Close the forward end of a runner on an underwater vehicle. The vehicle is heavy at the front because of its camera head, so every gram here has to be balanced by ballast aft.

Requirements:
- The runner is a stainless steel 316 tube, 42 mm outside and 39 mm bore, cut square. That cut is the datum.
- The joint is welded and must stay airtight with 0.5 MPa of water outside.
- The front slides over stone, concrete and weed and must not catch.
- It may meet a stone with 870 N, about three times the vehicle's weight.
- Inside the tube, the first 50 mm are free. In front, up to 40 mm may be used.
- Fresh and sea water. The runner is painted after welding.
- 240 a year.

It must glide, seal and weigh little. A dome turned from 316 bar welds to the tube with no second metal in the water. Its outside is close to a hemisphere, 21 mm long on the tube's 42 mm diameter, so nothing catches at the joint.

A spigot of 38.8 mm and 5 mm length centres it in the 39 mm bore, with a chamfer to find the hole.

Solid, the piece would weigh about 200 g. A hollow of 34 mm diameter, running 14 mm into the dome, removes 16 cm³, or 130 g. The hollow's floor corner is rounded to 7 mm, because a square corner would break through the dome; with the round, at least 2.2 mm is left. The tip keeps 7 mm, where stones strike. The hollow opens into the tube and adds to its air.

CAD program (OpenSCAD, mm):

```openscad
// Skid nose.

$fn = 96;

LEAD_IN = 0.5;
WELD_PLAY = 0.2;
SKID_D = 42;
SKID_WALL = 1.5;
SKID_BORE = SKID_D - 2 * SKID_WALL;
SKID_SPIGOT = 5;
// the vehicle is heavy at the front, so the forward caps are hollow and the aft ones solid
SKID_HOLLOW_D = 34;
SKID_HOLLOW_Z = 14;
SKID_HOLLOW_ROUND = 7;

eps = 0.01;

// Points of a rounded upper corner at (diameter, z), from the side to the top.
function round_corner(diameter, z, radius) = [
    for (i = [0 : $fn / 4])
        let (a = i * 360 / $fn)
        [diameter / 2 - radius + radius * cos(a), z - radius + radius * sin(a)]
];

module skid_cap() {
    seat = SKID_BORE - WELD_PLAY;
    rotate_extrude()
        polygon(concat(
            [
                [0, -SKID_SPIGOT],
                [seat / 2 - LEAD_IN, -SKID_SPIGOT],
                [seat / 2, -SKID_SPIGOT + LEAD_IN],
                [seat / 2, 0],
                [SKID_D / 2, 0]
            ],
            round_corner(SKID_D, SKID_D / 2, SKID_D / 2 - 1),
            [[0, SKID_D / 2]]
        ));
}

module skid_hollow() {
    rotate_extrude()
        polygon(concat(
            [
                [0, -SKID_SPIGOT - eps],
                [SKID_HOLLOW_D / 2, -SKID_SPIGOT - eps]
            ],
            round_corner(SKID_HOLLOW_D, SKID_HOLLOW_Z, SKID_HOLLOW_ROUND),
            [[0, SKID_HOLLOW_Z]]
        ));
}

difference() {
    skid_cap();
    skid_hollow();
}
```
